A 6803 bearing (17 × 26 × 5) locates a fast shaft in a robot wrist's aluminium hub. Its outer ring rests on a lip at the front, and your piece holds it there from behind.

Measure backwards from the bearing's rear face. The hub has an M28x1 internal thread from 2 to 7 mm. Ahead of the thread, a relief 28.4 mm across runs on to 0.5 mm past the bearing's rear face. The next turning part begins at 10.5 mm. The bearing's inner ring is 19.9 mm across and turns with the 18 mm shaft, at up to 5,535 rpm relative to the hub. The flat face of the outer ring runs from 23.4 to 26 mm in diameter.

Gear thrust is up to about 30 N, always backwards, and the bearing must have no end play in its seat. It sits in gear grease and must come out again for bearing changes. We build 300 wrists a year.

Thirty newtons is little, so the ring's job is to press squarely on the outer race and touch nothing that turns. I make it a threaded ring, M28x1 outside and 7 mm long, which ends flush with the hub's thread and stays 3.5 mm short of the next part.

The bore is 22 mm. That clears the inner ring by 1 mm all round and the shaft by 2 mm, yet still covers the whole face of the outer ring.

It is turned from C45 bar in one clamping, so that thread and pressing face run true to each other. Steel also keeps its edges when a spanner is used on it again. A slot 3.5 mm wide and 1.5 mm deep, milled right across the rear face, takes a peg spanner, because the ring ends flush inside the hub. The ring is blackened. Nothing in its shape keeps it from working loose, so it goes in with low-strength locking sealant on the degreased thread, kept off the bearing; a spanner can still undo it.

The part in CadQuery (millimetres):

```python
"""Hub ring. The bearing's rear face is at z = -28, and backwards is -z, so the ring's rear face is at z = -35."""

import cadquery as cq

BEND_BEVEL_BACK = 23
BALL_WIDTH = 5

HUB_THREAD = 28
HUB_RING = 7
TUBE_BEARING_BACK = -BEND_BEVEL_BACK - BALL_WIDTH
HUB_BACK = TUBE_BEARING_BACK - HUB_RING

# The ring, with a lead-in on each square edge
ring = (
    cq.Workplane("XY", origin=(0, 0, HUB_BACK))
    .circle(HUB_THREAD / 2)
    .circle(22 / 2)
    .extrude(HUB_RING)
    .edges("%CIRCLE")
    .chamfer(0.3)
)

# The slot across the rear face
slot = cq.Workplane("XY", origin=(0, 0, HUB_BACK)).rect(32, 3.5).extrude(1.5)

result = ring.cut(slot)
```
